Swimmers will hold on close to this propeller, so its outlet needs a grille that meets ISO 13857 and costs little thrust.

Along the shaft, x forward: the blades start at x = 19.7, and the propeller's hub, 30 mm across, ends at x = 17.5. A 12 mm washer and a lock nut 10 mm across flats follow, and the shaft ends at x = 7. All of these turn.

The duct ends at x = 15 with a bore of 70.8 mm. It has four holes for 2.9 mm tapping screws, on a radius of 43.5 mm at 35°, 145°, 250° and 290°, counted upward from the horizontal.

A fixed cover stands behind. Its inner face lies at x = 7 to 7.8, with an opening of 73 mm round the shaft; through that you may reach back to x = 0. Sea water, sand and sun. 1,600 a year.

For people of 14 and over, ISO 13857 allows a slot of up to 6 mm if the danger is 10 mm or more behind it. I put the narrowest part of the slots at x = 8.5, which is 11 mm from the blades. Only the propeller's smooth hub comes nearer, to 9 mm. For them, two rings between the centre and an outer ring would do, with slots of 5.5 mm.

Children swim too, and two rings would fail them: from the age of 3 the standard asks for 20 mm behind a slot of 4 to 6 mm, and here the blades are 11 mm behind. So the guard has three rings, of 19.6, 25.15 and 30.7 mm radius. They leave slots of 3.6 mm, and up to 4 mm the standard asks for only 2 mm. Four spokes 2 mm wide carry them. The third ring takes an eighth of the open area, and so costs some thrust.

The rings are 2 mm thick aft and thin to 1.2 mm toward the blades. That eases the flow and is also the draft, so a plain two-part mould makes the piece in PBT-GF30.

The middle is a cup with a 2 mm wall over the nut. Its floor is 2 mm clear of the shaft's end, and it tapers aft through the cover's opening to x = 3.

Four lugs meet the duct's holes. The screw heads are sunk to x = 11, so they stay clear of the cover.

CAD program (build123d, mm):

```python
"""Outlet guard. A grille behind the propeller, with a cup over its nut"""

import math
from build123d import *

PROP_R = 34
HUB_R = 15
DUCT_X = (15, 47)
DUCT_R = PROP_R + 1
OUTLET_X, OUTLET_TIP, OUTLET_TIP_R, OUTLET_WALL = 8.5, 3, 9, 2
OUTLET_RINGS = (19.6, 25.15, 30.7)  # they leave slots of 3.6, under the 4 that keeps children's fingers safe
FINGER_RING_T = (2, 1.2)
LUG_R = 43.5
LUG_D = 6.6
LUG_ANGLES, LUG_SEAT = (35, 145, 250, 290), 11  # the outlet guard's screws; their heads are sunk to that x, clear of the cover behind
TO_BOW = Rot(0, 90, 0)
LUGS = [(LUG_R * math.cos(math.radians(angle)), LUG_R * math.sin(math.radians(angle))) for angle in LUG_ANGLES]


def lugs(aft, length):
    """The lugs for the outlet guard's screws, each on a rib from the ring."""
    with BuildPart() as ears:
        with BuildSketch(Plane.YZ.offset(aft)):
            for angle, lug in zip(LUG_ANGLES, LUGS):
                with Locations(Location(lug, angle)):
                    Circle(LUG_D / 2)
                    Rectangle(LUG_D, 3.4, align=(Align.MAX, Align.CENTER))
        extrude(amount=length, taper=1)
    return ears.part


def hoop(aft, front, radius, thick, thin):
    """The section of a ring that thins ahead."""
    return [(aft, radius - thick / 2), (front, radius - thin / 2), (front, radius + thin / 2), (aft, radius + thick / 2)]


def head_rooms():
    """What is sunk in the outlet guard's lugs for the heads of its screws."""
    return [Solid.make_cone(LUG_D / 2 + 0.3, LUG_D / 2 + 0.1, LUG_SEAT - OUTLET_X, Plane((OUTLET_X, y, z), z_dir=(1, 0, 0))) for y, z in LUGS]


aft, front, ears, heads = OUTLET_X, DUCT_X[0], lugs(OUTLET_X, DUCT_X[0] - OUTLET_X), head_rooms()
with BuildPart() as guard:
    with BuildSketch():
        floor, inner = OUTLET_TIP + OUTLET_WALL, HUB_R - OUTLET_WALL
        Polygon((OUTLET_TIP, 0), (floor, 0), (floor, OUTLET_TIP_R - 0.8), (aft + 0.8, inner - 0.2), (front, inner), (front, HUB_R - 0.2), (aft, HUB_R), (OUTLET_TIP, OUTLET_TIP_R), align=None)
        for radius in OUTLET_RINGS:
            Polygon(*hoop(aft, front, radius, *FINGER_RING_T), align=None)
        Polygon(*hoop(aft, front, DUCT_R + 1.6, 2.6, 2.35), align=None)
    revolve(axis=Axis.X)
    with BuildSketch(Plane.YZ.offset(aft)):
        with PolarLocations((HUB_R + DUCT_R) / 2, 4, 45):
            Rectangle(DUCT_R - HUB_R + 2, OUTLET_WALL)
    extrude(amount=front - aft, taper=1.5)
    add(ears)
    add(heads, mode=Mode.SUBTRACT)
    with Locations([Pos(front, y, z) * TO_BOW for y, z in LUGS]):
        Hole(1.7)

result = guard.part
```
